We need a bearing for the fold of a drone's arm, two to a hinge, 2,400 a year.

The arm ends in an aluminium knuckle 27.8 mm tall and 22 mm across, with a 13 mm bore right through. It turns on a fixed stainless pin of 9.96 mm, inside a fork whose cheeks are 30 mm apart. One bearing goes in from each end, and together they must also keep the knuckle off the cheeks.

The fold moves by hand, through up to 136 degrees, a few times a day. In flight it stands still, but the pin then pulls with 3.8 kN, shared by both bearings. Dust and spray get in, and nobody will grease it.

Slow turning, high load and no grease point to a bronze sleeve rather than a rolling bearing, so I turn it from phosphor bronze.

The sleeve is 12 mm long. Two of them fill 24 of the knuckle's 27.8 mm, so they can't meet in the middle. Each takes 1.9 kN on 10 × 12 mm, about 16 MPa.

A flange 20 mm across and 1 mm thick keeps aluminium off aluminium. With 1.1 mm between knuckle and cheek, it leaves 0.1 mm of play at each end.

The outside is 13.04 mm, a 0.04 mm press fit, with a tapered end to start it straight. The bore is reamed to 10 mm in the same chucking, so it is true to the outside. Pressing will close it a little on the pin's 0.04 mm clearance, so the first batch needs a check with the pin.

CAD program (build123d, mm):

```python
"""Hinge bush. Flange on z = 0, the pressed end below."""

import math
from build123d import *

PIN_D = 10
BUSH_D = 13
BUSH_LENGTH = 12
BUSH_FLANGE_D = 20
BUSH_FLANGE = 1
Z = Vector(0, 0, 1)
UP = (Align.CENTER, Align.CENTER, Align.MIN)
CUT = Mode.SUBTRACT


def sin(degrees):
    return math.sin(math.radians(degrees))


def tan(degrees):
    return math.tan(math.radians(degrees))


def facing(point, axis=Z):
    """The place at point whose z runs along axis."""
    return Plane(origin=point, z_dir=axis).location


def rounded(points):
    """A face from corners (x, y) or (x, y, radius)."""
    spots, runs = [Vector(p[0], p[1]) for p in points], []
    for k, corner in enumerate(spots):
        back, on = (spots[k - 1] - corner).normalized(), (spots[(k + 1) % len(spots)] - corner).normalized()
        radius, half = points[k][2] if len(points[k]) > 2 else 0, back.get_angle(on) / 2
        reach, rise = radius / tan(half), radius / sin(half) - radius
        runs.append((corner + back * reach, corner + (back + on).normalized() * rise, corner + on * reach) if radius else (corner,))
    edges = []
    for run, following in zip(runs, runs[1:] + runs[:1]):
        if len(run) == 3:
            edges.append(Edge.make_three_point_arc(*run))
        edges.append(Edge.make_line(run[-1], following[0]))
    return Face(Wire(edges))


def lathe(points, mode=Mode.ADD):
    """Revolves an outline of (radius, z) about z."""
    return revolve(Plane.XZ * rounded(points), Axis.Z, mode=mode)


def post(point, axis, d, length, mode=Mode.ADD, taper=0):
    """A round boss that stands on point, narrowing by taper degrees a side."""
    with Locations(facing(point, axis)):
        if taper:
            return Cone(d / 2, d / 2 - length * tan(taper), length, align=UP, mode=mode)
        return Cylinder(d / 2, length, align=UP, mode=mode)


def lead_in(point, axis, d, size=0.5):
    """Chamfers the mouth of a hole that runs along axis."""
    post(point, axis, d + 2 * size, size, CUT, taper=45)


BUSH_OUTSIDE = [(BUSH_D / 2 - 0.3, -BUSH_LENGTH), (BUSH_D / 2 + 0.02, 0.6 - BUSH_LENGTH), (BUSH_D / 2 + 0.02, 0), (BUSH_FLANGE_D / 2, 0), (BUSH_FLANGE_D / 2, BUSH_FLANGE)]

with BuildPart() as part:
    lathe([(PIN_D / 2, -BUSH_LENGTH), *BUSH_OUTSIDE, (PIN_D / 2, BUSH_FLANGE)])
    lead_in((0, 0, BUSH_FLANGE), -Z, PIN_D)

result = part.part
```
